- Floor of a mobile robot's welded frame. Datum: robot centre; x across, y along.
- Lift stands on the centre: six M8 threads on radius 96 from 0°, two 6 mm dowels on radius 94 on the y axis. It brings 7 kN down and 1.7 kN·m.
- 6 mm upright ribs stand on x = ±149 and ±330, y = ±235 and ±112.
- Drive wheels, 160 × 50, centred at (±290, 0), come off sideways. Their motors lie at x = 159 to 239, up to y = 212, and swing below this part's top.
- Casters at (±228, ±310) sweep radius 66.
- A 54 mm square motor tail at (−103, −147) also dips below the top face.
- A 63.6 mm camera looks down through the centre; its plug and 17.6 mm wide key reach 55.8 on +y.
- Threads in this part hold two flank skirts, two brackets and an earth strap (13 M5), and the camera, a speaker and the power units (21 M4). Two stop blocks for the drives stand on it, each on two M8 screws from below, at x = ±254, y = 139 and 159.
- Covers leave 690 between the flanks and 878 between the ends; inside the end covers the corners are R206 about (±134, ±229).
- Dry warehouse; 1,000 a year.

The plate has to hold a heavily loaded centre while wheels, casters and motors pass through it. The worst lift foot presses with 7/6 + 1.7/(3 × 0.096) = 7.1 kN, so I use 6 mm S355 and leave the bending to the ribs.

It is one laser-cut blank with no bends, because nearly every feature is an opening. Slots of 40.4 × 6.4 mm take the ribs' tabs, so the frame locates itself for welding.

- Wheel openings are 168 mm long and run out through the edge, so a wheel leaves sideways. A narrower arm of each clears the motor.
- Caster holes are 138 mm, about 3 mm clear of the sweep.
- A 60 mm square opening leaves 3 mm round the motor tail.
- The 64 mm camera hole has an 18 mm wide slot for the plug.

At the ends and corners the outline stays about 1 mm inside the covers. Four 44 × 16 mm slots near the ends take towing hooks.

The model, in CadQuery:

```python
"""Base plate."""

import math
import cadquery as cq


def sin(angle):
    return math.sin(math.radians(angle))


def cos(angle):
    return math.cos(math.radians(angle))


def polar(radius, angle):
    return radius * cos(angle), radius * sin(angle)


def circle_of(radius, count, first=0):
    return [polar(radius, first + k * 360 / count) for k in range(count)]


def four(x, y, centre=(0, 0)):
    return [(centre[0] + sx * x, centre[1] + sy * y) for sx in (1, -1) for sy in (1, -1)]


def both_sides(spots):
    return [(side * x, y) for side in SIDES for x, y in spots]


SIDES = (1, -1)  # right, left; also front, rear
CLEAR = {3: 3.4, 4: 4.5, 5: 5.5, 6: 6.6, 8: 9, 10: 11}  # ISO 273 medium
DOWEL = 6
DOWEL_SLIP = DOWEL + 0.1
CORNER_X, CORNER_Y, CORNER_R, END_R = 134, 229, 212, 2300
SKIN = 3
FASCIA_INSET = 3.8
SKIRT_X = 348
PLATE = 6
LONG_X = 149
SIDE_X = 330
CROSS_Y = 235
TAB, TAB_PLAY = 40, 0.4
LONG_TABS, SIDE_TABS, CROSS_TABS = (160, 375), (150,), (90, 290)
BED_Y = 112
BED_TABS = (45,)
RAIL_INSET = FASCIA_INSET + SKIN + 0.2
WHEEL_WELL = (157, 318, 84)  # from x, to x, half length; the base plate is open beyond, so that the wheel comes off sideways
MOTOR_WELL = (242, 216)  # to x, to y
TOW_SLOTS, TOW_SLOT = four(108, 410), (44, 16)  # for flat towing hooks
SKIRT_SCREWS = [(312, y) for y in (-196, -100, 100, 196)]
CASTER_X = 228
CASTER_Y = 310
CASTER_WELL = 138
LIMIT_X = 254
LIMIT_SCREWS = (159, 139)
SMALL_SERVO = (60, 50, 70, 5, 7, 14, 30, 5)
HOUSING_FEET = circle_of(96, 6)
HOUSING_DOWELS = circle_of(94, 2, 90)
TURN_MODULE = 2.5
RING_TEETH = 126
TURN_TEETH = 18
TURN_BEARING = 235
TURN_PINION_AT = polar(TURN_MODULE * (RING_TEETH + TURN_TEETH) / 2, TURN_BEARING)
FLOOR_CAMERA_D = 64
FLOOR_CAMERA_EYE = 56
FLOOR_CAMERA_SCREWS = circle_of(50, 3, 30)
CAMERA_KEY = (18, 56)
SWITCH_POST_SCREWS = [(-19, -197), (19, -197)]
UNIT_EAR = 27
POWER_ROW_Y = -350
POWER_ROW_X = (112, 56, 0, -56, -112)
RESISTOR_AT, RESISTOR_EARS = (-102, -294), [(-20, -11), (20, 11)]
DIODE_AT = (94, -294)
BLOCK_AT = (0, -270)
BLOCK_EAR = 47
SPEAKER_AT = (0, 330)
SPEAKER_EAR = 38
STRAP_AT = (-100, 330)
CONTACT_FEET = [(-60, -396), (60, -396)]


def rounded(corners):
    """A plate-thick body through (u, v, corner radius) corners."""
    body = cq.Workplane("XY").polyline([corner[:2] for corner in corners]).close().extrude(PLATE)
    for u, v, radius in corners:
        if radius:
            body = body.edges(cq.selectors.NearestToPointSelector((u, v, PLATE / 2))).fillet(radius)
    return body


def plan(inset):
    """The robot's plan outline, drawn in by `inset`."""
    last = math.degrees(math.acos(CORNER_X / (END_R - CORNER_R)))
    nose = CORNER_Y + END_R - (END_R - CORNER_R) * sin(last)

    def corner(angle, sx, sy):
        x, y = polar(CORNER_R - inset, angle)
        return sx * (CORNER_X + x), sy * (CORNER_Y + y)

    outline = cq.Workplane("XY").moveTo(*corner(0, 1, -1))
    for s in SIDES:
        outline = (
            outline.lineTo(*corner(0, s, s))
            .threePointArc(corner(45, s, s), corner(last, s, s))
            .threePointArc((0, s * (nose - inset)), corner(last, -s, s))
            .threePointArc(corner(45, -s, s), corner(0, -s, s))
        )
    return outline.close()


LIMIT_BLOCK_SCREWS = both_sides([(LIMIT_X, y) for y in LIMIT_SCREWS])
FLOOR_UNIT_SCREWS = [*((x, POWER_ROW_Y + s * UNIT_EAR) for x in POWER_ROW_X for s in SIDES),
                     *((BLOCK_AT[0] + s * BLOCK_EAR, BLOCK_AT[1]) for s in SIDES),
                     *((SPEAKER_AT[0] + s * SPEAKER_EAR, SPEAKER_AT[1]) for s in SIDES),
                     *((at[0] + x, at[1] + y) for at in (RESISTOR_AT, DIODE_AT) for x, y in RESISTOR_EARS)]


def camera_key(play):
    """The slot beside the floor camera's opening, or with play the camera's key."""
    width, reach = CAMERA_KEY
    half, root, end = (width - play) / 2, FLOOR_CAMERA_EYE / 2 + 1, reach - play / 2
    return rounded([(-half, root, 0), (half, root, 0), (half, end, 4), (-half, end, 4)])


(x0, _, half), (x1, y1), beyond = WHEEL_WELL, MOTOR_WELL, SKIRT_X
well = rounded([(x0, -half, 10), (beyond, -half, 0), (beyond, half, 0), (x1, half, 10), (x1, y1, 4), (x0, y1, 4)])

# takes the turn motor's tail when the lift is down
tail_well = (
    cq.Workplane("XY")
    .center(*TURN_PINION_AT)
    .rect(SMALL_SERVO[0], SMALL_SERVO[0])
    .extrude(PLATE)
    .edges("|Z")
    .fillet(8)
)

long_slots = [spot for x, tabs in ((LONG_X, LONG_TABS), (SIDE_X, SIDE_TABS)) for y in tabs for spot in four(x, y)]
cross_slots = [spot for y, tabs in ((CROSS_Y, CROSS_TABS), (BED_Y, BED_TABS)) for x in tabs for spot in four(x, y)]

base = (
    plan(RAIL_INSET)
    .extrude(PLATE)
    .cut(well)
    .cut(well.mirror("YZ"))
    .cut(tail_well)
    .cut(camera_key(0))
    .faces(">Z")
    .workplane(origin=(0, 0, 0))
    .pushPoints(long_slots)
    .rect(PLATE + TAB_PLAY, TAB + TAB_PLAY)
    .cutThruAll()
    .pushPoints(cross_slots)
    .rect(TAB + TAB_PLAY, PLATE + TAB_PLAY)
    .cutThruAll()
    .pushPoints(TOW_SLOTS)
    .slot2D(*TOW_SLOT)
    .cutThruAll()
    .pushPoints([(0, 0)])
    .hole(FLOOR_CAMERA_D)
    .pushPoints(four(CASTER_X, CASTER_Y))
    .hole(CASTER_WELL)
    .pushPoints([(SPEAKER_AT[0] + x, SPEAKER_AT[1] + y) for x, y in [(0, 0), *circle_of(17, 6)]])
    .hole(10)
    .pushPoints(HOUSING_FEET + LIMIT_BLOCK_SCREWS)
    .hole(CLEAR[8])
    .pushPoints(HOUSING_DOWELS)
    .hole(DOWEL_SLIP)
    .pushPoints(both_sides(SKIRT_SCREWS) + CONTACT_FEET + SWITCH_POST_SCREWS + [STRAP_AT])
    .hole(5)
    .pushPoints(FLOOR_UNIT_SCREWS + FLOOR_CAMERA_SCREWS)
    .hole(4)
)

result = base
```
